**Upright at the end of a three-phase transformer core**

- It carries the magnetic flux of one coil between the lower and the upper yoke. The coil works at 10.04 V a turn, 50 Hz.
- Datum: the limb's axis at mid-height. The yokes' middle lines lie 375 mm above and below it. Each yoke is 190 mm high, which leaves a window of 560 mm.
- Yokes and limb interleave layer by layer, and the yokes follow the limb's section. The flux turns through 90° at each joint.
- The coil's former has a round bore of 202 mm. It is lowered over the limb before the upper yoke is laced in.
- Four wedges, 40 mm wide and 4 mm thick, are then driven between limb and former, one on each side.
- The whole core may lose 1,200 W when idle.
- It works in hot mineral oil. 1,200 a year.

Steel has to fill a round hole, so the limb is stacked from strips of six widths: 190, 175, 155, 130, 100 and 60 mm. Their corners lie on a circle of 200 mm, 1 mm clear of the former. They give 28,840 mm², 92% of that circle. A plain square would hold 20,000.

With 97% of the stack being steel, the flux density is 10.04/(4.44 x 50 x 0.02884 x 0.97) = 1.62 T. The square would need 2.3 T, which is beyond saturation.

The strips are 0.27 mm grain-oriented steel, thin to limit eddy currents, with the grain along the limb. Their ends are sheared at 45°, so the flux passes from the limb's grain straight into the yoke's. The joints shift by 10 mm from layer to layer, so the sheets beside each gap bridge it.

The 40 mm wedges bear on flats 60 and 62 mm wide, 95 mm from the axis.

The model, in CadQuery:

```python
"""Outer limb."""

import cadquery as cq

window_height = 560
core_steps = ((190, 62), (175, 96), (155, 126), (130, 152), (100, 172), (60, 190))  # strip width, stack
core_size = core_steps[0][0]
core_lap = 10


def lapped_stack(span, strip):
    """Packets of mitred strips with cropped tips. Their middle line spans (y, z), and strip(half width, shift) gives their corners.
    The mitres shift to and fro, so that limbs and yokes interleave: drawn so from packet to packet instead of every two sheets"""
    stack = cq.Workplane("YZ")
    for k, ((width, outer), (_, inner)) in enumerate(zip(core_steps, ((0, 0), *core_steps))):
        plane = cq.Workplane("YZ", origin=(inner / 2, 0, 0))
        thickness = (outer - inner) / 2
        crop = plane.rect(span[0] + width, span[1] + width).extrude(thickness)
        packet = (
            plane.polyline(strip(width / 2, (-1) ** (k + 1) * core_lap / 2))
            .close()
            .extrude(thickness)
            .intersect(crop)
        )
        stack = stack.union(packet)
    return stack.mirror("YZ", union=True)


end = (window_height + core_size) / 2

result = lapped_stack((0, 2 * end), lambda h, s: [(-h, h - end - s), (h, -h - end - s), (h, end + h + s), (-h, end - h + s)])
```
